- Presses a drone's arm tube into the motor housing; removable for service.
- Datum: x outward from the motor's axis, z from the tube's axis toward this part.
- Tube: 25 mm across, 0.7 mm wall, ending at x -38, with a liner inside from x -75 to -47.
- The tube has a 3.1 mm hole at x -61, facing this part, for an M3 locating screw.
- The housing's half of the clamp has two jaws 6.6 mm wide, at x -53 and -70, which stop 0.5 mm short of the tube's middle. M3 screws pass at y ±16 in both.
- The housing's body begins at x -38.
- Thrust of 47 N at the motor loads the jaws with up to 194 N.
- 800 a year.

A thin tube pressed only from top and bottom would spread sideways. So this cap answers the housing's jaws with two of its own, in line with them and over the liner. The bore is 25.1 mm, and the jaws reach down to 0.5 mm from the tube's middle. That leaves 1 mm between the halves: the screws close on the tube before metal meets metal.

I mill it from 6061-T6. Between the jaws only an arched roof remains, about 1.7 mm thick over the tube. It ties the jaws together and holds the M3 thread for the locating screw.

Four 3.4 mm holes take the screws, whose heads sit on flats 11.5 mm from the axis. The cap is 37 mm long and stops 1 mm short of the housing, so it can settle on the tube without touching.

The model, in CadQuery:

```python
"""Clamp cap. Drawn in place, on the brief's axes."""

import math
import cadquery as cq

ARM_D = 25
POD_IN = -38
CLAMP_END, CLAMP_GAP, CLAMP_HALF, CLAMP_R, CLAMP_SEAT, CLAMP_EAVE = -76, 8, 19.5, 14.2, 11.5, 12
CLAMP_BOLT_X = (-53, -70)
CLAMP_BOLT_Y = 16
POD_PIN_X = -61
CLAMP_BORE, JAW_W, JAW_Z = 25.1, 6.6, 0.5  # the jaws of the two halves close round the tube, 1 mm apart; their screws take 0.8 N m
TROUGH_Z = (ARM_D - CLAMP_BORE) / 2


def tangent_from(point, r, way):
    """Where a line from point touches the circle r about the origin."""
    a = math.atan2(point[1], point[0]) + way * math.acos(r / math.hypot(*point))
    return r * math.cos(a), r * math.sin(a)


def saddle():
    """Section of half a tube clamp, without its trough."""
    eave = (CLAMP_HALF, CLAMP_EAVE)
    y, z = tangent_from(eave, CLAMP_R, 1)
    return (
        cq.Workplane("YZ", origin=(CLAMP_END, 0, 0))
        .polyline([(-y, z), (-eave[0], eave[1]), (-CLAMP_HALF, CLAMP_GAP), (CLAMP_HALF, CLAMP_GAP), eave, (y, z)])
        .threePointArc((0, CLAMP_R), (-y, z))
        .close()
    )


def clamp_jaws():
    """Plan of the ribs that carry half a clamp on round the tube, one at each row of screws."""
    return (
        cq.Workplane("XY", origin=(0, 0, JAW_Z))
        .pushPoints([(x, 0) for x in CLAMP_BOLT_X])
        .slot2D(2 * CLAMP_BOLT_Y + JAW_W, JAW_W, 90)
    )


def clamp_bolts(*rows):
    return [(x, s * CLAMP_BOLT_Y) for x in rows for s in (1, -1)]


trough = cq.Workplane("YZ", origin=(POD_IN, 0, TROUGH_Z)).circle(CLAMP_BORE / 2).extrude(-50)

cap = (
    saddle()
    .extrude(POD_IN - CLAMP_END - 1)
    .union(clamp_jaws().extrude(CLAMP_GAP - JAW_Z))
    .cut(trough)
    .copyWorkplane(cq.Workplane("XY", origin=(0, 0, CLAMP_SEAT + 5)))
    .pushPoints(clamp_bolts(*CLAMP_BOLT_X))
    .cboreHole(2 * 1.7, 2 * 5, 5)
    .pushPoints([(POD_PIN_X, 0)])
    .hole(2 * 1.5)
)

result = cap
```
